On a printer's right upright, a 40 × 20 mm rail, runs a carriage of three wheels between two plates; this is the front one, and it carries the horizontal beam. With the upright's centre at the beam's mid-height as datum (right and up positive), M5 axles running front to back stand at (29.8, 33), (29.8, -33) and (-29.8, -17) mm, the last moving up to 0.5 mm sideways and 0.3 mm down when play is taken up, and their spacers end 13.5 mm ahead of the datum. The 20 mm square beam lies against the plate's front, centred on the datum's height, held by M4 screws from the front at 42 and 4 mm to the left that reach 4.1 mm past its rear face; the print head can load it with 40 N along its length, acting 34.5 mm below its middle, and 2,000 plates a year are wanted.

The beam's screws come from the front, and one ends right before the upright, where a 3.2 mm high nut would have only 3.5 mm and no room for a spanner. The plate itself is tapped M4, and 2.5 mm DC01 gives three and a half turns. The screw tips then stand 1.6 mm behind the plate, still 1.9 mm clear of the upright's front face.

The outline is laser-cut flat and powder coated. It reaches 48 mm left to take the second beam screw, and up and down on the right to the outer axles. The 40 N acts 34.5 mm below the beam's middle; if this joint took all of that moment, its screws, 38 mm apart, would each carry 36 N from it.

The outer axles have close 5.2 mm holes, which fix the carriage to the upright. The inner axle lies in a level slot 5.6 mm high, so it can follow its adjustment sideways while the plate still supports its front end.

The part in CadQuery (millimetres):

```python
"""Right front plate."""

import cadquery as cq

PLATE = 2.5
CELL = 20
WIDTH = 390
SIDE_X = WIDTH / 2
POST_X = SIDE_X - CELL
WHEEL_D = 23
WHEEL_BITE = 1.7
BEARING_625 = (5, 16, 5)
WHEEL_WEB = 1
SPACER_L = 8
SPACER_BORE = 5.2
WHEEL_STACK = 2 * BEARING_625[2] + WHEEL_WEB
WHEEL_OFF = WHEEL_D / 2 - WHEEL_BITE  # axle from the face of the rail
PLATE_OFF = WHEEL_STACK / 2 + SPACER_L  # plate from the middle of the rail
ECCENTRIC = 0.5
WHEEL_SLOT = (8, 5.6)
Z_WHEEL_X, Z_WHEEL_UP, Z_WHEEL_DOWN = CELL + WHEEL_OFF, 33, 17
BEAM_SCREWS = (-188, -136, 133, 171)  # sunk in the front slot


def outline(points):
    """A plate through (x, z, corner radius)."""
    body = (
        cq.Workplane("XZ")
        .workplane(offset=PLATE_OFF)
        .polyline([p[:2] for p in points])
        .close()
        .extrude(PLATE)
    )
    for x, z, radius in points:
        corner = cq.selectors.NearestToPointSelector((x, -PLATE_OFF - PLATE / 2, z))
        body = body.edges(corner).fillet(radius)
    return body


def z_wheels(side):
    """Axles of a Z carriage from its upright's middle at the beam's height: two outside, then the inner one."""
    return [(side * Z_WHEEL_X, Z_WHEEL_UP), (side * Z_WHEEL_X, -Z_WHEEL_UP), (-side * Z_WHEEL_X, -Z_WHEEL_DOWN)]


def front_plate(side, points):
    """The outline with its axle holes and the threads for the beam; the inner axle lies in a slot, and follows its eccentric."""
    *outer, (x, z) = z_wheels(side)
    travel, width = WHEEL_SLOT
    screws = [(at - side * POST_X, 0) for at in BEAM_SCREWS if at * side > 0]
    holes = (
        cq.Workplane("XZ")
        .workplane(offset=PLATE_OFF)
        .pushPoints(outer)
        .circle(SPACER_BORE / 2)
        .pushPoints(screws)
        .circle(4 / 2)
        .pushPoints([(x - side * (travel / 2 - ECCENTRIC), z)])
        .slot2D(travel + width, width)
        .extrude(PLATE)
    )
    return outline(points).cut(holes)


result = front_plate(1, [(37, 41, 7), (20, 41, 5), (1, 8, 4), (-48, 8, 3), (-48, -25, 7), (-39, -25, 1), (-Z_WHEEL_X, -30.5, 10), (-20.5, -25, 1), (-2, -25, 25), (37, -48, 7)])
```
